Signal and supply cables of 4, 5 and 11 mm diameter must cross over a robot's drive wheel without touching the tyre, and this piece carries them side by side along the direction of travel. Taking the top of the base plate as z = 0 and the wheel's mid-plane as x = 0, with x pointing outward, the tyre is 200 mm in diameter and 50 mm wide, its axle is at z = 69 and rises by up to 11 mm; four M5 threads in the base plate lie 143 mm before and behind the axle, at x = -13 and 17. A moving arm passes at x = -40, the hoop round the lift, which slides up and down beside the wheel, at x = -29.5, a lamp strip at x = 32 and a cover at z = 221, and 600 pieces are needed a year.

The load is only a few cables, so what matters is clearance. The tyre's top reaches 69 + 100 + 11 = 180 mm. I bend a hat from 2 mm 5052 sheet with the underside of its roof at 194 mm, which leaves 14 mm. The legs stand 28 mm clear of the tyre in front and behind.

The strip is 56 mm wide and centred on the threads, 2 mm outboard of the wheel. That keeps it 14 mm from the moving arm, 3.5 mm from the lift's hoop and 2 mm from the lamp strip. Above the roof, 25 mm remain under the cover for the cables.

Eight 4.5 mm holes in the roof, in two rows 46 mm apart, take four cable ties across the bundle. The feet turn outward, away from the wheel, so their 5.5 mm screw holes are reached from above. Laser cutting and four plain bends need no special tool.

The part in CadQuery (millimetres):

```python
"""Wheel arch. Roofs a drive wheel; the cables that pass over the tyre lie on it, side by side.

Here x runs along the direction of travel and y across it; y = 0 lies 2 outboard of the wheel's mid-plane, and z = 0 on the base plate.
"""

import cadquery as cq

GROUND = 25  # ground clearance
SKIN = 2  # aluminium sheet of the covers
STEEL = 6  # plate of the frame
FLOOR = GROUND + STEEL
WHEEL_ARCH_W = 56
WHEEL_ARCH_Y = 130
WHEEL_ARCH_TOP = 227
WHEEL_ARCH_FOOT = 22
WHEEL_ARCH_PITCH, WHEEL_ARCH_EYE, WHEEL_ARCH_EYES = (286, 30), 4.5, (70, 46)  # its screws; holes for four ties round the cables on its roof
CLEAR = {3: 3.4, 4: 4.5, 5: 5.5, 6: 6.6, 8: 9, 12: 12.5, 18: 18.5}


def hat(top, half, foot, thickness, width):
    """A hat section on z = 0, bent from sheet."""
    inner = half - thickness
    right = [(inner, top - thickness), (inner, 0), (foot, 0), (foot, thickness), (half, thickness), (half, top)]
    left = [(-x, z) for x, z in reversed(right)]
    return (
        cq.Workplane("XZ")
        .polyline(right + left)
        .close()
        .extrude(width / 2, both=True)
        # inside of the bends
        .edges("|Y exc (<Z or >Z)")
        .filter(lambda e: abs(e.Center().x) < half + thickness)
        .fillet(thickness)
        # outside of the bends
        .edges("|Y and (<Z or >Z)")
        .filter(lambda e: abs(e.Center().x) < half + thickness)
        .fillet(2 * thickness)
    )


arch = (
    hat(WHEEL_ARCH_TOP - FLOOR, WHEEL_ARCH_Y, WHEEL_ARCH_Y + WHEEL_ARCH_FOOT, SKIN, WHEEL_ARCH_W)
    .copyWorkplane(cq.Workplane("XY", origin=(0, 0, SKIN)))
    .rarray(*WHEEL_ARCH_PITCH, 2, 2)
    .hole(CLEAR[5], SKIN)
    .copyWorkplane(cq.Workplane("XY", origin=(0, 0, WHEEL_ARCH_TOP - FLOOR)))
    .rarray(*WHEEL_ARCH_EYES, 4, 2)
    .hole(WHEEL_ARCH_EYE, SKIN)
)

result = arch
```
